A book press needs a replaceable nut for its screw, 1,000 a year. The datum is the flat top of the iron crown that holds it, 53 mm across.

The crown is threaded M36 × 2 to 36 mm down, then bored 34 mm to 48 mm down; below that only the screw passes. An M8 cup-point set screw comes in from the side, 41 mm down, to stop the nut from turning.

The screw is steel, two-start Tr24 × 8 (P4), right hand. Pressing drives the nut upwards, out of the crown, with 7 kN in normal use and 17 kN at worst. On assembly the nut is passed down over the screw's top end, which measures 18.4 mm across. The handle's hub comes down to 13 mm above the crown. The top of the nut is in plain view, and the thread is greased by hand.

Because the load lifts the nut out of the crown, its outside thread has to carry it; a collar on top cannot. I give the M36 × 2 about 25 mm of full thread. At 17 kN the shear is 17,000 / (π × 36 × 25 / 2) = 12 MPa.

Brass C360 runs well on a steel screw and turns quickly from bar, both threads in one chucking. The nut is 51 mm long, so nearly twelve thread crests share the load at about 10 MPa. The 20 mm bore clears the screw's top end.

Below the outside thread is a plain end, 33.4 mm across and 15 mm long. The set screw bites it at whatever angle the collar seats. The collar is 47 mm wide and 6 mm high, stepped and rounded, and polished because it shows. Two 3.5 mm holes in its top take a pin spanner, so no flats are needed. A relief under the collar lets the thread seat fully.

The part in CadQuery (millimetres):

```python
"""Screw nut."""

import math
import cadquery as cq

BED_H = 50
CROWN_TOP = 179.5
PITCH = 4
STARTS = 2
FLANK = 15
LEAD = PITCH * STARTS
NUT_BORE, NUT_ROOT, NUT_TIP = 20, 24.5, 1.35  # bore, then diameter and width at the bottom of the thread's groove
COLLAR_D, COLLAR_STEP, COLLAR_TOP_D, COLLAR_H, COLLAR_ROUND = 47, 2.5, 44, 6, 2
BUSH_D = 36
BUSH_L = 30
BUSH_RELIEF_D = 33
BUSH_RELIEF = 4
SPIGOT_D, SPIGOT_L = 33.4, 15  # plain end, which the lock screw grips at any angle
MOUTH_D, MOUTH_H = 26, 2
PEG_D, PEG_DEPTH, PEG_R = 3.5, 3, 17  # for a pin spanner
BOSS_H = 21
SOCKET_H = 6.25
FOOT_H = 6
THREAD_FROM = 22
OPENING = 10
HANDLE_TURN = -17
PLATEN_Z = BED_H + OPENING
PLATE_Z = PLATEN_Z + BOSS_H
SCREW_Z = PLATE_Z + SOCKET_H - FOOT_H
NUT_Z = BED_H + CROWN_TOP
NUT_GROOVE = (SCREW_Z + THREAD_FROM - NUT_Z + PITCH / 2 - LEAD * HANDLE_TURN / 360) % PITCH  # meets the screw's crest


def thread_grooves(root_d, open_d, tip, start, turns):
    """The grooves of the working thread, turn by turn, from start upward."""
    mouth = tip + abs(open_d - root_d) * math.tan(math.radians(FLANK))
    turn = (
        cq.Workplane("XZ")
        .polyline([(root_d / 2, -tip / 2), (open_d / 2, -mouth / 2), (open_d / 2, mouth / 2), (root_d / 2, tip / 2)])
        .close()
        .sweep(cq.Wire.makeHelix(LEAD, LEAD, root_d / 2), isFrenet=True)
        .val()
    )
    return cq.Workplane().newObject(
        [
            turn.moved(cq.Location((0, 0, start + k * LEAD), (0, 0, 1), 360 / STARTS * s))
            for k in range(turns)
            for s in range(STARTS)
        ]
    )


bush_chamfer = (BUSH_D - SPIGOT_D) / 2
end_z = -BUSH_L - SPIGOT_L

nut = (
    cq.Workplane("XZ")
    .polyline(
        [
            (NUT_BORE / 2, COLLAR_H - MOUTH_H),
            (MOUTH_D / 2, COLLAR_H),
            (COLLAR_TOP_D / 2, COLLAR_H),
            (COLLAR_TOP_D / 2, COLLAR_STEP),
            (COLLAR_D / 2, COLLAR_STEP),
            (COLLAR_D / 2, 0),
            (BUSH_RELIEF_D / 2, 0),
            (BUSH_RELIEF_D / 2, -BUSH_RELIEF),
            (BUSH_D / 2, -BUSH_RELIEF),
            (BUSH_D / 2, -BUSH_L + bush_chamfer),
            (SPIGOT_D / 2, -BUSH_L),
            (SPIGOT_D / 2, end_z),
            (MOUTH_D / 2, end_z),
            (NUT_BORE / 2, end_z + MOUTH_H),
        ]
    )
    .close()
    .revolve(360, (0, 0, 0), (0, 1, 0))
    .faces(">Z")
    .edges(cq.selectors.RadiusNthSelector(-1))
    .fillet(COLLAR_ROUND)
    .faces(">Z")
    .workplane(origin=(0, 0, COLLAR_H))
    .polarArray(PEG_R, 0, 360, 2)
    .hole(PEG_D, PEG_DEPTH)
    .cut(thread_grooves(NUT_ROOT, NUT_BORE - 1, NUT_TIP, NUT_GROOVE - 7 * LEAD, 9))
)

result = nut
```
